This gear and shaft turn a micro servo's horn. Heights in mm from the servo's bottom face, radii from the shaft's axis.

- Horn: 25-tooth 5 mm spline ending at 30.3, M2.5 screw.
- Upper bearing: bore 5, 24.4–26.4, pressed on from above.
- Lower bearing: bore 1.992–2.0, 16–18.5, already in the case; it may take no fitting force.
- Driving pinion: 12 teeth, module 0.25, 20 degrees, shift +0.4, 20.75–22.75, 6.0 away; reduction 35:12.
- On the pinion's axis, wheels reach in to radius 1.29 at 22.75–23.75 and 1.76 at 18.75–19.35.
- Magnet holder, pushed on from below up to 15.8: bore 1.89, flat at radius 0.675, snap bead Ø1.8 at 14.0. It must not turn.
- Stall: 0.59 N m with 59 N sideways at the spline's end.
- Hobs stop at module 0.3.
- 50,000 a year.

The wheel at 22.75–23.75 mm reaches almost to the shaft, so the shaft needs a neck. At 2.4 mm it clears that wheel by 0.09 mm. Stall torque twists it with 217 MPa, and 0.3 mm fillets ease both ends. At its lower end the 59 N at the spline and the tooth force bend it by up to 186 + 227 = 413 N mm, or 304 MPa. With the twist that makes 484 MPa, against a yield of about 600 MPa in the hardened steel's core.

Wheel, neck and spline are one metal injection moulding in 16MnCr5, with the neck formed between two slides. The 35 teeth are 1.6 mm wide and carry 590 / 4.375 = 135 N, so the part is case-hardened below the spline.

The upper journal is ground to 4.998 mm, with a collar under the bearing. The lower one is 1.988 mm. Nickel plating adds 0.004 mm, which just equals the smallest bearing bore, so the shaft slides in. The tail below is 1.95 mm and passes freely. Plating brings the upper journal to 5.002 mm, a press fit of 0.002–0.010 mm. Ground to 5.002 mm, it would leave no room for the nickel: plated, it would be 5.006 mm, up to 0.014 mm over its bearing's bore, which can take up all the play of the balls.

A flat 0.3 mm deep keys the magnet holder, and a groove takes its bead. At the top, an M2.5 thread 3.6 mm deep takes the horn's screw.

The model, in CadQuery:

```python
"""Output gear."""

from math import acos, cos, pi, radians, sin, tan
import cadquery as cq

SLOW_THINNING = 0.007
OUTPUT_WHEEL = (0.25, 35, 0.1, SLOW_THINNING)  # module, teeth, shift, thinning
PRESSURE_ANGLE = 20

LEAD_IN = 0.3  # where one piece has the whole lead-in
TIP_LEAD = 0.2
END_PLAY = 0.05
UPPER_BEARING, UPPER_Z = (5, 8, 2), 24.4  # 675ZZ
LOWER_BEARING, LOWER_Z = (2, 5, 2.5), 16.0  # MR52ZZ
LOWER_TOP = LOWER_Z + LOWER_BEARING[2]
PLATING, BORE_SCATTER = 0.002, 0.008  # nickel on the output gear, a side; a bearing's bore is up to this much under its size
JOURNAL_D = UPPER_BEARING[0] + 0.002 - 2 * PLATING  # k5 once plated
LOWER_JOURNAL_D = LOWER_BEARING[0] - BORE_SCATTER - 2 * PLATING  # slides in its bearing once plated, so that the balls take no fitting force
TAIL_D = LOWER_BEARING[0] - 0.05  # passes freely through the lower bearing, and leads its seat in
TAIL_Z, FLAT_TOP, FLAT_DEPTH = 13.0, 15.8, 0.3  # the flat keys the magnet carrier
CATCH_Z, CATCH_W, CATCH_D = 13.7, 0.8, 1.75  # groove for the carrier's bead
HUB_D, HUB_Z = 2.8, LOWER_TOP + 2 * END_PLAY  # the gap keeps the case from clamping the bearings
OUTPUT_Z, OUTPUT_FACE = 20.9, 1.6
NECK_D, NECK_R = 2.4, 0.3  # as thick as the third wheel allows, which passes under the bearing
COLLAR_D, COLLAR_H = 5.6, 0.3
SPLINE_TEETH, SPLINE_D, SPLINE_DEPTH = 25, 4.95, 0.25  # 25T / 5 mm servo horn spline
SPLINE_L, SPLINE_TOP, SPLINE_EDGE = 3.8, 30.3, 0.4
HORN_THREAD, HORN_DEPTH = 2.5, 3.6  # M2.5 horn screw
HORN_DRILL, HORN_DRILL_DEPTH, HORN_SINK = 2.05, 4.5, 2.9


def level(z):
    return cq.Workplane("XY", origin=(0, 0, z))


def toothed(gear, z_low):
    """An involute outline with a tooth on +X."""
    m, z, shift, thinning = gear
    angle = radians(PRESSURE_ANGLE)
    base, root, tip = m * z / 2 * cos(angle), m * (z / 2 - 1.25 + shift), m * (z / 2 + 1 + shift)
    thick = pi / 2 + 2 * shift * tan(angle) - thinning / m

    def at(r, turn):
        return (r * cos(turn), r * sin(turn))

    def half(r):
        roll = acos(base / r)
        return thick / z + tan(angle) - angle - tan(roll) + roll

    low = root + 0.25 * m  # the root is rounded below this
    radii = [low + (tip - low) * (k / 4) ** 1.5 for k in range(5)]
    pitch = 2 * pi / z
    outline = level(z_low)
    for middle in (k * pitch for k in range(z)):
        outline = (
            outline.spline([at(r, middle - half(r)) for r in radii])
            .threePointArc(at(tip, middle), at(tip, middle + half(tip)))
            .spline([at(r, middle + half(r)) for r in reversed(radii)])
            .threePointArc(at(root, middle + pitch / 2), at(low, middle + pitch - half(low)))
        )
    return outline.close()


def spline_outline(z):
    """Straight-sided serrations with a land on each tooth and in each groove."""
    pitch, tip = 2 * pi / SPLINE_TEETH, SPLINE_D / 2
    corners = [(tip, -0.12), (tip, 0.12), (tip - SPLINE_DEPTH, 0.42), (tip - SPLINE_DEPTH, 0.58)]
    points = [(r * cos((k + share) * pitch), r * sin((k + share) * pitch)) for k in range(SPLINE_TEETH) for r, share in corners]
    return level(z).polyline(points).close()


def end_cone(z, end_d, outside_d, height):
    """The ring that is taken off the end of a pinion or spline at z."""
    return (
        cq.Workplane("XZ")
        .polyline([(end_d / 2, z), (outside_d - end_d / 2, z), (outside_d - end_d / 2, z - 2 * height)])
        .close()
        .revolve(360, (0, 0, 0), (0, 1, 0))
    )


def flat_profile():
    """What the flat takes off the output's tail, with a ramp that leads the carrier's key on."""
    flat_x = TAIL_D / 2 - FLAT_DEPTH
    return (
        cq.Workplane("XZ")
        .polyline([(flat_x - TIP_LEAD, TAIL_Z), (TAIL_D, TAIL_Z), (TAIL_D, FLAT_TOP), (flat_x, FLAT_TOP), (flat_x, TAIL_Z + 2 * TIP_LEAD)])
        .close()
    )


tail_r, seat_r, journal_r = TAIL_D / 2, LOWER_JOURNAL_D / 2, JOURNAL_D / 2
wheel_top, collar_z, spline_z = OUTPUT_Z + OUTPUT_FACE, UPPER_Z - COLLAR_H, SPLINE_TOP - SPLINE_L

shaft = (
    cq.Workplane("XZ")
    .polyline([
        (0, TAIL_Z), (tail_r - LEAD_IN, TAIL_Z), (tail_r, TAIL_Z + LEAD_IN),
        (tail_r, CATCH_Z), (CATCH_D / 2, CATCH_Z), (CATCH_D / 2, CATCH_Z + CATCH_W), (tail_r, CATCH_Z + CATCH_W),
        (tail_r, FLAT_TOP), (seat_r, LOWER_Z), (seat_r, HUB_Z),
        (HUB_D / 2, HUB_Z), (HUB_D / 2, OUTPUT_Z), (COLLAR_D / 2, OUTPUT_Z), (COLLAR_D / 2, wheel_top),
        (NECK_D / 2, wheel_top), (NECK_D / 2, collar_z), (COLLAR_D / 2, collar_z), (COLLAR_D / 2, UPPER_Z),
        (journal_r, UPPER_Z), (journal_r, spline_z), (0, spline_z),
    ])
    .close()
    .revolve(360, (0, 0, 0), (0, 1, 0))
    .edges("%CIRCLE")
    .filter(lambda edge: abs(edge.radius() - NECK_D / 2) < 0.01)
    .fillet(NECK_R)
)

gear = (
    shaft
    .union(toothed(OUTPUT_WHEEL, OUTPUT_Z).extrude(OUTPUT_FACE))
    .union(spline_outline(spline_z).extrude(SPLINE_L))
    .cut(end_cone(SPLINE_TOP, SPLINE_D - 2 * SPLINE_EDGE, SPLINE_D, SPLINE_EDGE))
    .cut(flat_profile().extrude(TAIL_D, both=True))
    .faces(">Z").workplane(origin=(0, 0, SPLINE_TOP))
    .cskHole(HORN_THREAD, HORN_SINK, 90, HORN_DEPTH)
    .faces(">Z").workplane(origin=(0, 0, SPLINE_TOP))
    .hole(HORN_DRILL, HORN_DRILL_DEPTH)
)

result = gear
```
